A drawer hangs from ball slides that extend 500 mm. Each inner slide member needs a stiffener, which also joins it to the tray. Datum: console underside, below the screen's hinge axis; y forward, z up, x from the middle, in mm.

- Slide face at x 208, fixed case at x 203.5; the part runs between them. Free height z 1.5 to 41.9, but from y -15 forward only up to 21.9, where the screen's lid swings over the part.
- Slide: M3 screws at z 11.7, y -300, -220, -140 and -60.
- Tray: M3 screws pass through at z 11.7, y -11.5, 70, 199 and 329. The tray starts at y -19.
- Drawer open, the slide's fixed member ends at y -142.
- Lock pawl: M3 shoulder screw at y -69, z 28. Its spring, 4.3 inside and 11 long as fitted, stands at y -47 with its top at z 35.5, and is pressed to 10.
- Load a side: 50 N at y 350 and 45 N of weight at y 150.
- Two a console, 6,000 a year.

Only 4.5 mm lies between slide and case, so the arm is a flat 3 mm plate that gets its stiffness from depth. It is 35 mm deep from y -190 to -66, around the slide's mouth, where the moment is greatest: 50 x 492 + 45 x 292 = 37,700 N mm.

The highest stress comes further forward, where the plate narrows to 18 mm just behind the first tray screw. Taken alone it sees about 159 MPa there, so I choose S355, with a yield of 355 MPa.

The profile is laser cut; holes are drilled in a jig, and those for the slide and pawl are tapped. Blackening keeps the plate thin. A tooth 2.5 mm wide, cut in the same outline, locates the pawl spring. It is 10 mm high, which leaves the spring its 1 mm stroke.

The part in CadQuery (millimetres):

```python
"""Tray arm. Stiffens the slide's inner member behind the tray, deepest where it leaves the outer one, and carries the pawl.
y and z are the console's; x = 0 is the middle of the plate's thickness, which lies 206.5 to either side of the console's middle."""

import cadquery as cq

PAWL_T = 2
PLATE_T = 3
M3 = 3
M3_CLEAR = 3.4
SLIDE_Z = 11.7
TRAY_Y = (-19, 357)
ARM_Y, ARM_H, ARM_TOP, ARM_TOP_Y, ARM_SCREW_Y = (-315, 349), 18, 38, (-190, -66), (-300, -220, -140, -60)
TRAY_SCREW_Y = (-11.5, 70, 199, 329)
PAWL_Y = -69
PAWL_Z = 28
PAWL_R = 5.5
SPRING_Y = 22
SPRING_L = 11
TOOTH_W = 2.5
THUMB_STROKE = 1
SPRING_Z = PAWL_Z + PAWL_R + PAWL_T - SPRING_L

(back, front), low, high, spring = ARM_Y, SLIDE_Z - ARM_H / 2, SLIDE_Z + ARM_H / 2, PAWL_Y + SPRING_Y
outline = [(back, low), (front, low), (front, high), (TRAY_Y[0] + 3, high), (TRAY_Y[0] - 1, SPRING_Z), (spring - 7, SPRING_Z),
           (ARM_TOP_Y[1], ARM_TOP), (ARM_TOP_Y[0], ARM_TOP), (back, SPRING_Z)]

arm = (
    cq.Workplane("YZ")
    .polyline(outline).close()
    .extrude(PLATE_T / 2, both=True)
    .edges("|X").fillet(2)
)
tooth = (
    cq.Workplane("YZ")
    .moveTo(spring, SPRING_Z)
    .rect(TOOTH_W, SPRING_L - THUMB_STROKE, centered=(True, False))
    .extrude(PLATE_T / 2, both=True)
)
screws = (
    cq.Workplane("YZ")
    .pushPoints([(y, SLIDE_Z) for y in ARM_SCREW_Y] + [(PAWL_Y, PAWL_Z)])
    .circle(M3 / 2)
    .extrude(PLATE_T, both=True)
)
tray_screws = (
    cq.Workplane("YZ")
    .pushPoints([(y, SLIDE_Z) for y in TRAY_SCREW_Y])
    .circle(M3_CLEAR / 2)
    .extrude(PLATE_T, both=True)
)

result = arm.union(tooth).cut(screws).cut(tray_screws)
```
